- Keeps a cable from chafing on the cut ends of an aluminium tube that lifts 30 mm and swivels 90° each way. One sits at each end.
- Datum: the tube's end face.
- Tube: 20 mm outside, 16 mm bore. At one end a window in its wall starts 4.75 mm in, and a screw's tip moves in that window.
- Beyond the other end the cable runs on in an 18 mm hole.
- Cable: 2 mm thick, coiled to 13 mm across. Its plug, 9 × 2.6 mm, is fed through after assembly.
- Load: only the cable's rubbing.
- 120 a year.

This is a small flanged sleeve in PA12, powder-printed standing on its flange. It carries no load, and the nylon is soft against the cable's jacket.

The bore is 13.4 mm, which clears the 13 mm coil and passes the plug. The spigot is 15.8 mm across, so 0.1 mm all round is left for adhesive in the 16 mm tube. It goes in 3.5 mm and stays 1.25 mm short of the window, out of the screw's way.

The flange is 1 mm thick and 17.6 mm across. It covers the tube's inner edge and still fits the 18 mm hole beyond. Both mouths of the bore are chamfered, so the cable never bends over a sharp corner. The same piece serves both ends.

The part in CadQuery (millimetres):

```python
"""Spindle ferrule."""

import cadquery as cq

GLUE_GAP = 0.2
SPINDLE_BORE = 16
FERRULE_BORE, FERRULE_L = 13.4, 3.5


def liner_profile(d, bore, length, fit):
    """A flanged liner with soft mouths that keeps the harness off a metal edge."""
    b, r = bore / 2, (d + fit) / 2
    return [
        (b + 0.4, -length),
        (r - 0.3, -length),
        (r, 0.6 - length),
        (r, 0),
        (d / 2 + 0.8, 0),
        (d / 2 + 0.8, 1),
        (b + 0.6, 1),
        (b, 0.4),
        (b, 0.4 - length),
    ]


points = liner_profile(SPINDLE_BORE, FERRULE_BORE, FERRULE_L, -GLUE_GAP)

result = cq.Workplane("XZ").polyline(points).close().revolve(360, (0, 0, 0), (0, 1, 0))
```
